When a circuit breaker clears a fault of up to 65 kA at 480 V, each pole blows hot gas out through a passage at its line end. We need a screen across that passage. It should let the gas out freely but direct it in front of the live cable collar just outside.

Heights are from the front face of the copper strap on which the screen stands. The passage is 15.4 to 16 mm wide and ends at 51 mm. Grooves in the case hold the screen on both sides. They are 1.7 mm wide at the bottom and 2.3 mm at the case joint, at least 21.4 mm across from bottom to bottom, and 53.8 mm high. The screen drops in from the front before the cover closes over it. The collar's front face is at 22.9 mm. Its clamping screw, M8 and just as live, stands out of that face to between 24.5 and 35 mm, depending on the cable's thickness.

The breaker works in dry air at up to 40 °C. Plan for 300,000 screens a year.

The screen must pass gas in one area and block it in another, and a flat sheet with slots does both. I cut it from 1.5 mm vulcanised fibre, which insulates and gives off gas instead of melting where the arc scorches it. A steel-rule die with five punches makes it in one stroke and costs little.

The sheet is 53.6 × 21 mm, so it overlaps the passage by about 2.5 mm on each side, which holds it against the blast.

The lower 22.4 mm is solid and shields all but the front 0.5 mm of the collar. Above it are five slots of 13 × 3.1 mm, the last ending at 50.4 mm, just inside the passage. Together they open about 5 × 38 = 190 mm². The strips between them are also 3.1 mm wide, twice the sheet's thickness, so that they survive punching. Whether they survive the blast is to be tested.

The lowest slot, and with thick cable the second too, blows on the live clamping screw. To miss the screw at its furthest out, only the top three slots could stay, with about 3 × 38 = 114 mm², so I keep all five. The short-circuit test must also show that the gas starts no arc from the screw.

The part in build123d (millimetres):

```python
"""Vent baffle, drawn lying flat: x is the height from the strap, y runs across the passage, z through the sheet."""

from build123d import *

WALL = 4.5
SHOULDER = 80.8
JOINT = 56.5
SHELF = 20
BAFFLE_W = 21
BAFFLE_T = 1.5
STRAP_T = 2.5


def outline(corners):
    """A face from (x, y) or (x, y, radius) corners."""
    anticlockwise = sum(a[0] * b[1] - a[1] * b[0] for a, b in zip(corners, corners[1:] + corners[:1])) > 0
    with BuildSketch() as face:
        Polygon(*[c[:2] for c in (corners if anticlockwise else corners[::-1])], align=None)
        for x, y, radius in [c for c in corners if len(c) == 3]:
            fillet(face.vertices().sort_by_distance((x, y, 0))[0], radius)
    return face.face()


def oblong(x0, x1, width, y=0, *radius):
    return [(x, y + side * width / 2, *radius) for x, side in ((x0, -1), (x1, -1), (x1, 1), (x0, 1))]


BARRIER, BAFFLE = [oblong(0, top - SHELF - STRAP_T - 0.2, BAFFLE_W, 0, 1) for top in (JOINT, SHOULDER - WALL)]
VENTS, VENT_W, VENT_L = [24 + 6.2 * n for n in range(5)], 3.1, 13  # they blow out in front of the collar

with BuildPart() as baffle:
    with BuildSketch():
        add(outline(BAFFLE))
        with Locations(*[(x, 0) for x in VENTS]):
            SlotOverall(VENT_L, VENT_W, rotation=90, mode=Mode.SUBTRACT)
    extrude(amount=BAFFLE_T)

result = baffle.part
```
